Three motor leads leave a drone's speed-controller box through one slot, and rain and spray must not follow them in. The slot is 30 x 9 mm with round ends, in a plastic wall 3 mm thick. The leads are silicone-covered, about 5.5 mm across, and lie side by side at 8.5 mm pitch on the slot's centre line; each carries about 35 A, so they run warm, and they shake with the motor. The seal is pushed in from outside by hand and has to stay there. The yearly need is 80,000.

Silicone stands the warmth of the leads and stays soft, so one moulded plug can seal both the slot and the wires. The body is 31 x 10 mm, 0.5 mm oversize all round in the slot. Three 5 mm holes grip leads of 5.5 mm. Outside, a flange of 34 x 13 mm and 1.5 mm thick covers the slot's edge and stops the plug going through. Inside, a barb swells to 31.8 x 10.8 mm just behind the 3 mm wall and holds it there. The barb tapers at 30 degrees to slightly less than the slot, so a thumb can start it. It is an undercut of only 0.4 mm a side, and soft silicone strips out of the mould over that without a slide.

The part in OpenSCAD (millimetres):

```openscad
// Lead seal. X points out of the box: the wall's outer face is at x = 68, and the slot's centre at y = 0, z = 41.5.

$fn = 96;
eps = 0.01;

DRAFT = 1;
ESC_SIZE = [136, 66];
ESC_WALL = 3;
PHASE_HOLES = [for (k = [1, 0, -1]) [0, 8.5 * k]];
PHASE_Z = 41.5;
PHASE_SLOT = [30, 9];
PHASE_GRIP = 5;

length = PHASE_SLOT[0];
width = PHASE_SLOT[1];
end = ESC_SIZE[0] / 2;

// A slot that has its full size at z0 and narrows by its draft toward z1.
module pad(length, width, z0, z1, draft = DRAFT) {
    height = abs(z1 - z0);
    hull()
        for (side = [-1, 1])
            translate([side * (length - width) / 2, 0, z0])
                rotate([z1 > z0 ? 0 : 180, 0, 0])
                    cylinder(h = height, r1 = width / 2, r2 = width / 2 - height * tan(draft));
}

// 0.5 too large for its slot all round; each hole is 0.5 less across than its lead
translate([0, 0, PHASE_Z])
    rotate([90, 0, 90])
        difference() {
            union() {
                pad(length + 4, width + 4, end, end + 1.5);
                pad(length + 1, width + 1, end + eps, end - ESC_WALL - 0.3 - eps);
                pad(length + 1.8, width + 1.8, end - ESC_WALL - 0.3, end - ESC_WALL - 2, 30);  // barb
            }
            for (spot = PHASE_HOLES)
                translate([spot[1], 0, end - 6])
                    cylinder(h = 8, d = PHASE_GRIP);
        }
```
